A 6 kg wafer aligner needs a floor above a cabinet's electrics. Sizes are from the aligner's axis, x to the right, y to the rear.

- Two steel bearers, 50 mm wide, have their inner faces at x -185 and 313.5. M4 threads lie on their centre lines at y -230 and 250.
- In front, a wall at y -275; behind, the frame's rear posts at y 295.
- The aligner takes four M5 screws at x and y -120 and 64, and two 8 mm dowels at x -120 and 64, y -95. It must return to its place after service.
- Below it: a 25 mm socket at (-75, -75) and a 60 mm air outlet at (10, -90).
- The filter overhead ends at x 37, but the wafer reaches x 150. Clean air must be drawn across to that side.
- A switchgear plate below is held by two M4 screws from underneath, at x -136 and 264, y 18.
- Sag from the aligner's weight: 0.1 mm at most.
- 60 a year.

The aligner is located by dowels and screwed from above, so the deck must hold reamed holes and threads as well as stay flat. A 10 mm plate of 6061 does this without added blocks: the M5 threads get twice their diameter. Over the 498.5 mm between the bearers, the aligner's 59 N bends it by 59 × 498.5³ / (48 × 69,000 × 47,400) = 0.05 mm, cut-outs not counted.

The plate measures 597.5 × 569 mm. It lies on nearly the full width of both bearers, with 4.5 mm holes over their threads, and ends 0.5 mm short of the rear posts.

Twelve slots of 110 × 10 mm lie only to the right of the aligner and behind it on that side. Air leaving there is drawn over the part of the wafer that the filter does not cover. A 30 mm hole clears the socket, and a 60 mm one continues the air outlet.

The outline and openings are laser cut; holes are then drilled, tapped and reamed. Anodising gives a hard face that can be wiped.

The model, in FreeCAD:

```python
"""Deck. The origin is on its underside, midway between the bearers; the aligner's axis is at x -64.25, y 35."""

import FreeCAD as App
import Part
from FreeCAD import Vector

CLEAR = {3: 3.4, 4: 4.5, 5: 5.5, 6: 6.6, 8: 9}
PIN_GRIP = 0.02
DOWEL = 8


def grid(xs, ys):
    """Every point with one of these x and y; a single number stands for itself."""
    xs, ys = ([v] if isinstance(v, (int, float)) else v for v in (xs, ys))
    return [Vector(x, y, 0) for x in xs for y in ys]


def both(half, middle=0):
    return (middle - half, middle + half)


def spaced(count, pitch, middle=0):
    return [middle + (k - (count - 1) / 2) * pitch for k in range(count)]


RIGHT = 1085
BACK = 800
SHEET = 1.5
SKIN = 30
TUBE = 50
WALL_T = 10
FRAME_Y = (SKIN + WALL_T, BACK)
MID_POST = 510
RIGHT_POST = RIGHT - SHEET - TUBE / 2
FRONT_POST, REAR_POST = FRAME_Y[0] + TUBE / 2, BACK - TUBE / 2
BAY_X = (MID_POST + TUBE / 2, RIGHT_POST - TUBE / 2)
INNER_Y = (FRONT_POST + TUBE / 2, REAR_POST - TUBE / 2)
DEPTH_MIDDLE, BAY_MIDDLE = sum(FRAME_Y) / 2, sum(BAY_X) / 2
CROSS_L = INNER_Y[1] - INNER_Y[0]
BAY_L = BAY_X[1] - BAY_X[0]
ROBOT_Y = 455
BULKHEAD_Y, BULKHEAD_T, DECK_T = 178, 2, 10
DECK_AT = Vector(BAY_MIDDLE, DEPTH_MIDDLE, 0)
DECK_SCREWS = grid((MID_POST, RIGHT_POST), both(240, 465))
DECK_SLOT, DECK_SLOTS = (110, 10), grid(spaced(8, 25, 145), 240) + grid(spaced(2, 25, 220), (-165, -40))  # they draw clean air over the aligner's far side
PLATE_Y = 450
PLATE_SCREWS = grid(both(200, BAY_MIDDLE), PLATE_Y + 23)
ALIGNER_AT = Vector(720, ROBOT_Y, 0)
ALIGNER_SCREWS = grid((-120, 64), (-120, 64))
ALIGNER_DOWEL_AT = [Vector(p.x, -95, 0) for p in ALIGNER_SCREWS[::2]]
ALIGNER_CABLE_HOLE, ALIGNER_SOCKET = Vector(-75, -75, 0), 25
ALIGNER_VENT, ALIGNER_VENT_AT = 60, Vector(10, -90, 0)  # the chamber's pressure drives air in at the chuck, past the drives and down into the bay


def drill(points, d, at=Vector(0, 0, 0)):
    """Cutters for holes through the deck, at points given from at."""
    return [Part.makeCylinder(d / 2, DECK_T + 2, at + p - DECK_AT + Vector(0, 0, -1)) for p in points]


def slot(p, length, width):
    """A cutter for a slot through the deck, lengthwise along y."""
    r, h = width / 2, (length - width) / 2

    def at(x, y):
        return p + Vector(x, y, -1)

    wire = Part.Wire([
        Part.LineSegment(at(r, -h), at(r, h)).toShape(),
        Part.Arc(at(r, h), at(0, h + r), at(-r, h)).toShape(),
        Part.LineSegment(at(-r, h), at(-r, -h)).toShape(),
        Part.Arc(at(-r, -h), at(0, -h - r), at(r, -h)).toShape(),
    ])
    return Part.Face(wire).extrude(Vector(0, 0, DECK_T + 2))


xs = both(BAY_L / 2 + TUBE - 0.5)
ys = (BULKHEAD_Y + BULKHEAD_T + 0.5 - DEPTH_MIDDLE, CROSS_L / 2 - 0.5)
deck = Part.makeBox(xs[1] - xs[0], ys[1] - ys[0], DECK_T, Vector(xs[0], ys[0], 0))
deck = deck.makeFillet(3, [e for e in deck.Edges if e.BoundBox.ZLength > DECK_T / 2])

cutters = drill(DECK_SCREWS, CLEAR[4])
cutters += drill(PLATE_SCREWS, 4)
cutters += drill(ALIGNER_SCREWS, 5, ALIGNER_AT)
cutters += drill([ALIGNER_CABLE_HOLE], ALIGNER_SOCKET + 5, ALIGNER_AT)
cutters += drill([ALIGNER_VENT_AT], ALIGNER_VENT, ALIGNER_AT)
cutters += [slot(p, *DECK_SLOT) for p in DECK_SLOTS]
cutters += drill(ALIGNER_DOWEL_AT, DOWEL - PIN_GRIP, ALIGNER_AT)

result = deck.cut(cutters)
Part.show(result)
```
